By this grip one person swings the 160 kg pressure door of a furnace, with at most 100 N at 730 mm from the hinge. The door's domed front has two round bosses, 20 mm across, one 148 mm above the other, with their faces in one plane and M6 threads 11 mm deep; between them the dome rises up to 4 mm above that plane, and the door's arm stands 80 mm ahead of it, which the grip must not pass. The door is water-cooled and meant to stay under 60 °C, and 20 grips are needed a year.

Fingers need room behind the bar, so its inner side stands 47 mm off the bosses, 43 mm clear of the dome at its highest. The outer side is at 54 mm, well inside the 80 mm allowed.

That makes the bar 7 mm thick, and it is 22 mm wide. Reckoned over the full 148 mm between the screws, a 100 N pull bends it at 100 x 148 / 4 / (22 x 7² / 6) = 21 MPa, a small part of what 6061-T6 can bear.

The bow is milled from plate, which needs no mould at 20 a year. The inner corners have a 6 mm radius, so a 12 mm cutter can finish them.

Square edges would dig into the fingers at a 100 N pull, so all edges along the bow, inside and outside, are rounded to 1 mm. That takes under 2% off the bar's section modulus, and its bending stress stays at 21 MPa.

Each foot has a 6.6 mm hole under an 11 mm counterbore. The counterbore opens in the sloping shoulder, where a key reaches the screw, and leaves 8 mm of metal under the sunk head.

The model, in CadQuery:

```python
"""Door handle."""

import cadquery as cq

HANDLE_WIDTH = 22
HANDLE_PITCH = 148
HANDLE_OUTER = [(0, 84), (22, 84), (54, 48)]    # stand-off, half height
HANDLE_INNER = [(47, 46), (30, 63), (0, 63)]
HANDLE_INNER_RADIUS = 6  # the cutter's radius in the corners
HANDLE_EDGE_RADIUS = 1  # along the bow, for bare fingers
HANDLE_SEAT = 8
CLEAR = {4: 4.5, 5: 5.5, 6: 6.6, 8: 9, 10: 11, 12: 13.5, 16: 17.5}
COUNTERBORE = {5: 9, 6: 11, 12: 20}


def prism(line):
    """The upper half's line, closed with its mirror image and extruded over the width."""
    upper = [(-y, z) for y, z in line]
    lower = [(y, -z) for y, z in reversed(upper)]
    return cq.Workplane("YZ").polyline(upper + lower).close().extrude(HANDLE_WIDTH / 2, both=True)


def holes(d, start, depth):
    """Cutters for both screws, from a stand-off outwards."""
    return (
        cq.Workplane("XZ")
        .workplane(offset=start)
        .pushPoints([(0, s * HANDLE_PITCH / 2) for s in (-1, 1)])
        .circle(d / 2)
        .extrude(depth)
    )


opening = prism(HANDLE_INNER).edges("|X and (not >Y)").fillet(HANDLE_INNER_RADIUS)

result = (
    prism(HANDLE_OUTER)
    .cut(opening)
    .cut(holes(CLEAR[6], 0, HANDLE_SEAT))
    .cut(holes(COUNTERBORE[6], HANDLE_SEAT, HANDLE_OUTER[-1][0]))
    .faces("|X")
    .edges("not >Y")  # all but those of the feet's seats
    .fillet(HANDLE_EDGE_RADIUS)
)
```
